Wires for a robot's gripper enter the hollow wrist shaft through a round lid on the shaft's axis. They arrive from the side in a hanging loop, and need a rigid guide that turns them into the shaft.

- The lid is stainless steel, 56 mm across and 5 mm thick, with a central hole of 20.3 mm.
- The bundle is 7 mm thick and must not bend tighter than 25 mm radius.
- The guide's mouth must lie at least 80 mm to the side of the axis, and point sideways and up to 15° away from the lid. A rubber grommet for a 17 mm bore closes it round the wires.
- Nothing may stand more than 75 mm above the lid's outer face.
- It works outdoors and gets knocked against door frames. Twenty are needed a year.

One bent tube guides the wires, shields them and leaves no joint to leak. Stainless 304 welds straight to the lid and takes knocks. At 20 × 1.5 mm it fits the lid's hole and gives the grommet its 17 mm bore.

The tube starts flush with the lid's inner face and rises 18 mm before it bends. That leaves 13 mm of straight tube above the lid for the weld. The bend has a centreline radius of 32 mm, so even against its inner wall the bundle keeps a radius of 27 mm. It turns through 80°, so the mouth points 10° away from the lid.

A last straight of 70 mm brings the mouth 95 mm to the side. The highest point stands about 67 mm above the lid. After welding, tube and lid are painted together.

The model, in FreeCAD:

```python
"""Wrist conduit."""

import FreeCAD as App
import Part
from FreeCAD import Vector

CONDUIT_D = 20
CONDUIT_WALL = 1.5
CONDUIT_BEND = 32
WRIST_CONDUIT = (18, 80, 70)


def conduit(first, angle, last):
    """A tube that rises along z to the origin, and then bends toward +x."""
    outer = Part.Wire(Part.makeCircle(CONDUIT_D / 2))
    inner = Part.Wire(Part.makeCircle(CONDUIT_D / 2 - CONDUIT_WALL))
    ring = Part.makeFace([outer, inner], "Part::FaceMakerBullseye")

    centre = Vector(CONDUIT_BEND, 0, 0)
    axis = Vector(0, 1, 0)
    direction = App.Rotation(axis, angle).multVec(Vector(0, 0, 1))

    start = ring.translated(Vector(0, 0, -first)).extrude(Vector(0, 0, first))
    bend = ring.revolve(centre, axis, angle)
    end = ring.rotated(centre, axis, angle).extrude(direction * last)
    return start.multiFuse([bend, end]).removeSplitter()


result = conduit(*WRIST_CONDUIT)
Part.show(result)
```
